Weed, fishing line, gravel and fingers must stay out of a bait boat's propeller. The boat also stands on this guard ashore: 50 N, and knocks.

Datum: the propeller's middle along the boat, and the flat underside of the hull.
- Propeller: 36 mm across, its centre 3.5 mm below the hull, its shaft rising 9° forward. It works half sunk in an arched tunnel, 50 mm wide at the hull's underside, whose edges are rounded 3 mm. The tunnel ends 70 mm ahead.
- Fixing points: four M3 threads, 34.5 mm either side, 2 and 50 mm ahead.
- Rudder: its front edge is 28 mm astern, and it needs the propeller's whole jet.

Keep at least 4 mm from the blades, and go no deeper than 30 mm below the hull. Lake staff must be able to take it off from outside. 300 a year.

It is scraped over gravel and stays wet, so I use stainless 304. Cut and bent from one 1.2 mm sheet, the cage needs no welds, and at this volume no press tool.

The sole is 27 mm below the hull and passes the blades by a little over 4 mm. The sides slope at 65°, about 4.8 mm from the blades, and end in four tabs that lie on the hull outside the tunnel's rounded edges. Four screws release it.

Ahead, a ramp rises at 23° and meets the hull about 78 mm from the propeller, beyond the tunnel's end. Its slots run fore and aft, so that weed and line slide down it and under the sole. Water enters through slots 5 mm wide at 7 mm pitch, which leave 2 mm bars and are too narrow for fingers. The after end, 17 mm astern of the propeller, is open, so nothing stands between the jet and the rudder. The price is that a finger can still reach in from astern, where the blades turn less than 17 mm inside. There the guard misses the brief, and bars would stand in the jet. So I ask the hull's designer for a waterproof label, 100 x 25 mm with letters 5 mm high, on the flat of the stern above the tunnel: "Switch off before a hand comes near the propeller". I ask the handbook's writer for the same words. Both must be there before the boat is sold, though a warning stops no finger.

The edges are tumbled, and the steel is passivated.

The model, in FreeCAD:

```python
"""Propeller guard. A cage: a ramp sheds weed and line under the sole. Its after end is open, so that the whole jet reaches the rudder.
The solid's y runs forward from the propeller's middle, and its z up from the sole's underside; the hull's underside lies at KEEL_Z.
RUDDER_Y, STEERING_Y and PROP_Y are counted from the boat's stern."""

import FreeCAD as App
import Part
from FreeCAD import Vector
from math import cos, radians, sin, tan

M3_CLEAR = 3.4
KEEL_Z = 27
SERVO_LENGTH = 40
SERVO_AXIS = 10
SERVO_MIDDLE = SERVO_LENGTH / 2 - SERVO_AXIS
SERVO_HOLES = [(SERVO_MIDDLE + along, across) for along in (-24, 24) for across in (-5, 5)]  # 48 x 10
LINK_CENTRES = 56
RUDDER_Y = 52
STEERING_Y = RUDDER_Y + LINK_CENTRES
PROP_Y = 92
GUARD_THICK, GUARD_BEND_R, GUARD_ANGLE, GUARD_SOLE, GUARD_HALF, GUARD_LENGTH = 1.2, 1.5, 65, 15.5, 40, 34
RAMP_ANGLE, RAMP_HALF, SIDE_REACH, SIDE_TIP, GUARD_TAB = 23, 25, 69, 3, 11
GUARD_SLOT, GUARD_PITCH, GUARD_BORDER, GUARD_LAND = 5, 7, 2.2, 4.6  # the land lies between a slot and a bend
GUARD_SCREW_X = 34.5
GUARD_SCREWS = [(side * GUARD_SCREW_X, STEERING_Y + along) for side in (1, -1) for along, across in SERVO_HOLES if across > 0]


def slope(angle):
    return tan(radians(angle))


def moved_in(corners, inset):
    """The corner points of an anticlockwise polygon whose sides are moved in by inset."""
    points = [Vector(u, v, 0) for u, v, _ in corners]
    ways = [(b - a).normalize() for a, b in zip(points, points[1:] + points[:1])]
    return [p + (ways[k] - ways[k - 1]) * (inset / ways[k - 1].cross(ways[k]).z) for k, p in enumerate(points)]


def corner_runs(corners):
    """For each corner the point itself, or the start, middle and end of its arc."""
    points = [Vector(u, v, 0) for u, v, _ in corners]
    runs = []
    for k, (point, (_, _, r)) in enumerate(zip(points, corners)):
        before, after = (point - points[k - 1]).normalize(), (points[(k + 1) % len(points)] - point).normalize()
        half = before.getAngle(after) / 2
        runs.append([point - before * (r * tan(half)), point + (after - before).normalize() * (r * (1 / cos(half) - 1)), point + after * (r * tan(half))] if r else [point])
    return runs


def ring(runs):
    edges = []
    for k, run in enumerate(runs):
        edges.append(Part.makeLine(runs[k - 1][-1], run[0]))
        if len(run) > 1:
            edges.append(Part.Arc(*run).toShape())
    return Part.Wire(edges)


def outline(corners):
    """The face inside the anticlockwise polygon (u, v, radius), its corners rounded."""
    return Part.Face(ring(corner_runs(corners)))


SIDES = (1, -1)


def slot(start, end, y):
    """A round-ended slot along x, from start to end overall."""
    r = GUARD_SLOT / 2
    a, b = Vector(start + r, y - r, 0), Vector(end - r, y - r, 0)
    c, d = Vector(end - r, y + r, 0), Vector(start + r, y + r, 0)
    return Part.Face(Part.Wire([
        Part.makeLine(a, b),
        Part.Arc(b, Vector(end, y, 0), c).toShape(),
        Part.makeLine(c, d),
        Part.Arc(d, Vector(start, y, 0), a).toShape(),
    ]))


def guard_panel(corners, rows, first=GUARD_LAND, last=100):
    """A flat of the guard, slotted along x between first and last as far as its border allows."""
    points = moved_in(corners, GUARD_BORDER)
    room = Part.Face(Part.makePolygon(points + points[:1]))
    slots = []
    for y in (row * GUARD_PITCH for row in rows):
        spans = []
        for side in SIDES:
            v = y + side * GUARD_SLOT / 2
            line = room.common(Part.makeLine(Vector(first, v, 0), Vector(last, v, 0)))
            spans.append([vertex.X for vertex in line.Vertexes])
        start, end = max(min(span) for span in spans), min(max(span) for span in spans)
        slots.append(slot(start, end, y))
    return outline(corners).cut(slots).Faces[0]


def bend_pivot(angle):
    return GUARD_THICK + GUARD_BEND_R if angle > 0 else -GUARD_BEND_R


def folded(place, angle):
    """The place beyond a bend that starts at place: x runs across the bend, and a positive angle folds up."""
    return place * App.Placement(Vector(0, 0, 0), App.Rotation(Vector(0, 1, 0), -angle), Vector(0, 0, bend_pivot(angle)))


def turned(point, angle):
    """The place at point, turned about z."""
    return App.Placement(point, App.Rotation(Vector(0, 0, 1), angle))


def guard_sheet(beyond):
    """The guard's flats as (place, face) and its bends as (place, angle, width); beyond gives the place after a bend."""
    outer, inner = ((GUARD_BEND_R + t) * slope(GUARD_ANGLE / 2) for t in (GUARD_THICK, 0))
    height, sole, end = KEEL_Z - GUARD_THICK, GUARD_SOLE - outer, GUARD_LENGTH / 2
    slant, tab_root, neck = height / sin(radians(GUARD_ANGLE)) - outer - inner, GUARD_SOLE + height / slope(GUARD_ANGLE) + inner, sole - 0.5
    reach = (height - GUARD_BEND_R * (1 - cos(radians(RAMP_ANGLE)))) / sin(radians(RAMP_ANGLE))
    flats, bends = [], []

    def flap(place, angle, width, face):
        bends.append((place, angle, width))
        flats.append((beyond(place, angle), face))
        return flats[-1][0]

    def about_x(half):
        return [(u, -v, r) for u, v, r in half] + half[::-1]

    flats.append((turned(Vector(0, 0, 0), 90), guard_panel(about_x([(-end, sole, 0), (end, sole, 0)]), (-1, 0, 1), GUARD_LAND - end, end - GUARD_LAND)))
    flap(turned(Vector(0, end, 0), 90), RAMP_ANGLE, 2 * neck, guard_panel(about_x([(0, neck, 0), (reach, RAMP_HALF, 2)]), range(-2, 3)))
    wall = guard_panel([(0, -end, 0), (slant, -end, 2), (slant, SIDE_REACH, 1), (slant - SIDE_TIP, SIDE_REACH, 1), (0, end, 0)], [k - 0.6 for k in range(-1, 7)], last=slant - GUARD_LAND)
    hole = Part.Face(Part.Wire(Part.makeCircle(M3_CLEAR / 2, Vector(GUARD_SCREW_X - tab_root, 0, 0))))
    tab = outline(about_x([(0, GUARD_TAB / 2, 0), (GUARD_HALF - tab_root, GUARD_TAB / 2, 3)])).cut(hole).Faces[0]
    for side in SIDES:
        place = flap(turned(Vector(side * sole, 0, 0), 90 - side * 90), GUARD_ANGLE, GUARD_LENGTH, wall if side > 0 else wall.mirror(Vector(0, 0, 0), Vector(0, 1, 0)))
        for _, y in GUARD_SCREWS[:2]:
            flap(place * App.Placement(Vector(slant, side * (y - PROP_Y), 0), App.Rotation()), -GUARD_ANGLE, GUARD_TAB, tab)
    return flats, bends


flats, bends = guard_sheet(folded)
solids = []
for place, face in flats:
    solids.append(face.extrude(Vector(0, 0, GUARD_THICK)).transformed(place.toMatrix()))
for place, angle, width in bends:
    section = Part.Face(Part.makePolygon([
        Vector(0, -width / 2, 0),
        Vector(0, width / 2, 0),
        Vector(0, width / 2, GUARD_THICK),
        Vector(0, -width / 2, GUARD_THICK),
        Vector(0, -width / 2, 0),
    ]))
    bend = section.revolve(Vector(0, 0, bend_pivot(angle)), Vector(0, -1 if angle > 0 else 1, 0), abs(angle))
    solids.append(bend.transformed(place.toMatrix()))

result = solids[0].multiFuse(solids[1:]).removeSplitter()
Part.show(result)
```
